Design the removable tool over which a hand-operated bender folds flat mild steel bar, up to 4 x 40 mm on edge, into square corners with an inside radius of 3 mm or less. Seen from above, a loose 15.6 mm pin drops through it as datum; a fixed 25 mm round post 91.7 mm to the right can stop it turning, a 24 mm flat head centred 22.2 mm to the right carries it 12 mm above the frame, and a swinging fork limits its top to 66 mm above the frame. One leg of the bar points to the front and bears on a 15.6 mm hinge pin 60.3 mm left of the datum, while a 25 mm roller, circling that hinge at 60.3 mm, folds the other clockwise from rear to right against up to 58 N m; 3,000 a year go to damp, unheated workshops.

The bar needs a sharp edge near the hinge, and the tool must not spin on its pin. One sand casting joins edge, boss and tail. Ductile iron suits it because the tail works in bending.

The edge has a 2 mm radius, but the bar does not follow it: mild steel folded freely takes an inside radius of about 0.16 of the gap between its outer supports. With the 25 mm roller circling at 60.3 mm, an edge 26 mm behind the hinge leaves hinge pin and roller 46 mm apart at the square corner: that gives about 7 mm and misses the 3 mm limit by 4 mm. A sharper edge does not cure this. So the edge stands close to the hinge pin, which bears 7 mm from the fold, and the bender's designer is asked to fold with a 38 mm roller that circles the hinge at 38.1 mm; the bender's set has that die and its fork that hole. The two then bear 18 mm apart at the square corner, for 0.16 × 18 = 2.9 mm. With the 25 mm roller at 60.3 mm, this edge too would give over 7 mm. 18 mm is a narrow gap for 4 mm bar, so a trial fold must confirm the radius. The edge's faces meet at 34 degrees, leaving room for the leg at the hinge pin. The square corner stands turned 34 degrees anticlockwise from front and right, so its rear leg clears the bore and the slanting back. As 4 mm bar starts folding, the hinge pin bears 7 mm from the fold and the roller 29 mm: 58 / 0.007 + 58 / 0.029 = 10 kN on the edge.

That force acts 39 mm off the bore, so the tail presses on the post with 10 × 39 / 87 = 4.5 kN. Halfway along the tail, 4.5 kN × 36 mm on a section 38 mm high and 22 mm deep makes 53 MPa. Across the edge, 7.1 kN × 6.8 mm on 40 mm of bar width and 8.4 mm of iron makes 103 MPa, and the thrust adds 21 MPa; even soft ductile iron yields above 200 MPa. The datum pin takes 12 kN. Between frame legs whose middles are 90 mm apart, that bends it with 12 × (90 / 4 - 51 / 8) = 194 N m, or 520 MPa; the hinge pin bends less. The bender's pins are hardened and tempered 42CrMo4, which yields above 700 MPa. Bending fades towards the post, so the tail slopes from 51 to 18 mm high.

The 51 mm height leaves 3 mm under the fork's upper leg. A drilled 16 mm bore takes the pin. Top and underside have 1 degree of draft.

The part in build123d (millimetres):

```python
"""Angle attachment. The strip is folded over its edge; its tail bears on the fixed 25 mm post."""

from build123d import *

PIN_HOLE = 16
WEDGE = [(-59, 15), (-3, -18), (102, 17), (103, 26)]  # right-angle attachment, about its bore: edge close to the hinge pin, belly and tail
WEDGE_RADII = [2, 16, 2, 2]  # the first is the edge that the bar is folded over
WEDGE_H, WEDGE_BOSS, WEDGE_TAIL_H, WEDGE_DRAFT = 51, 16, 18, 1  # it slopes down from the boss to the tail


def wedge_casting():
    """Its flat back slants from the tail to the edge; top and underside have draft from the tail's back corner."""
    edge, back, end = WEDGE[0][0], WEDGE[-1][1], WEDGE[-1][0] + 1
    side = [(edge, 0), (end, 0), (end, WEDGE_TAIL_H), (WEDGE_BOSS, WEDGE_H), (edge, WEDGE_H)]
    with BuildPart() as wedge:
        with BuildSketch(Plane.XZ.offset(-back)):
            Polygon(*side, align=None)
        extrude(amount=2 * back, taper=WEDGE_DRAFT)
        with BuildSketch() as outline:
            Polygon(*WEDGE, align=None)
            for corner, radius in zip(WEDGE, WEDGE_RADII):
                fillet(outline.vertices().sort_by_distance(corner)[0], radius)
        extrude(amount=WEDGE_H, mode=Mode.INTERSECT)
    return wedge.part


with BuildPart() as wedge:
    add(wedge_casting())
    Hole(PIN_HOLE / 2)

result = wedge.part
```
